A fold-down door is held level by a two-part stay at each side, and the upper of the two parts is wanted, 800 a year. Its upper end carries the M4 thread of a shoulder screw that turns in a cabinet bracket; at the elbow it meets a lower link, 119.2 mm between pivots, on a 5 mm shoulder, and a 3 mm dowel pressed into it 18 mm beyond the elbow lands on the lower link to stop the stay 7.6° short of straight. The stay's end pivots are 9.7 mm apart with the door shut and 246.9 mm with it open, the folded stay should hang without strain, and the open stay pulls with up to 1,100 N. There are 3.6 mm between the neighbours and 17 mm behind the shut door.

Geometry settles the length almost alone. To reach the open span it must exceed 246.9 - 119.2 = 127.7 mm, and to fold into the shut one it must stay below 119.2 + 9.7 = 128.9 mm. I take 128.2 mm.

So narrow a window would bind with normal tolerances, so the elbow hole is a slot with 2 mm of float. The open door pulls the pivot to the slot's outer end, which sets the working length.

The stop makes the stay a bent beam. Stopped 7.6° short of straight, the elbow lies 8.2 mm off the line of pull, which gives 1,100 x 8.2 = 9.0 N·m. At the slot, a section 11 x 3 mm less 5.2 mm sees about 167 MPa in bending and 63 in tension, 230 MPa in all. Plain 304 yields at about 205 MPa, so the link is 17-4PH.

It is laser-cut flat, the M4 hole is drilled and tapped, and tumbling rounds the edges. The dowel's hole is drilled undersize and reamed to 2.98 mm, as a drill alone cuts too wide to hold a pressed pin.

The part in CadQuery (millimetres):

```python
"""Upper link."""

import cadquery as cq

UPPER_LINK = 128.2
LINK_W = 11
LINK_T = 3
LINK_TAIL = 18
PIN_HOLE = 2.98
PIVOT_FLOAT, PIVOT_SLOT = 2, 5.2  # the slot at the elbow lets the folded stay hang free; the open door pulls on its outer end

link = (
    cq.Workplane("XY")
    .moveTo((UPPER_LINK + LINK_TAIL) / 2, 0)
    .slot2D(UPPER_LINK + LINK_TAIL + LINK_W, LINK_W)
    .moveTo(UPPER_LINK - PIVOT_FLOAT / 2, 0)
    .slot2D(PIVOT_FLOAT + PIVOT_SLOT, PIVOT_SLOT)
    .moveTo(0, 0)
    .circle(4 / 2)
    .moveTo(UPPER_LINK + LINK_TAIL, 0)
    .circle(PIN_HOLE / 2)
    .extrude(LINK_T / 2, both=True)
)

result = link
```
